The rover's frame is welded from 20 × 20 mm square tube in 6063 aluminium, with walls of 1.5 mm, or 3 mm in one beam. M5 bolts pass straight through the middle of these tubes to hold deck, battery tray and control box. Tightened to 3 kN, they would press the thin walls together.

Design the piece that carries this clamping force from one outer face of the tube to the other. Plates lie flat on those faces, so nothing may stand proud once the frame is finished. At most bolts a plate covers one face only, and the lock nut, 8 mm across flats, or the 8.5 mm screw head sits straight on the other. The tubes can be drilled to suit, up to 13 mm. The piece must stay in place when a bolt is out. There are 32 in a rover, so 64 a year.

The bolt's force needs a solid path 20 mm long, so the piece is a plain sleeve, exactly as long as the tube is high. It is welded in at both ends and dressed flush, which keeps it in place and leaves the faces flat.

6061-T6 welds to the 6063 tube. The bore is 5.5 mm, clearance for M5. The outside is 10 mm, a stock bar size, so the lathe only drills, chamfers and parts off.

Chamfers of 0.3 mm at both edges leave an end face of 40 mm². Under a plate it bears 75 MPa at 3 kN, which suits even metal softened by the weld, good for about 105 MPa. A bare nut covers 26 mm² of it at most and presses with 115 MPa, which is too much, and a bare head does little better. So each nut or head that sits straight on a sleeve needs an M5 washer, 10 mm across and 1 mm thick, and a bolt long enough to take it. The tube's hole is drilled 10.1 mm, well inside the 13 mm allowed.

CAD program (CadQuery, mm):

```python
"""Frame sleeve."""

import cadquery as cq

CLEAR = {3: 3.4, 4: 4.5, 5: 5.5, 6: 6.4, 8: 8.4}
TUBE = 20
SLEEVE_D = 10
EDGE = 0.3

result = (
    cq.Workplane("XY")
    .circle(SLEEVE_D / 2)
    .circle(CLEAR[5] / 2)
    .extrude(TUBE)
    .faces("<Z or >Z")
    .edges()
    .chamfer(EDGE)
)
```
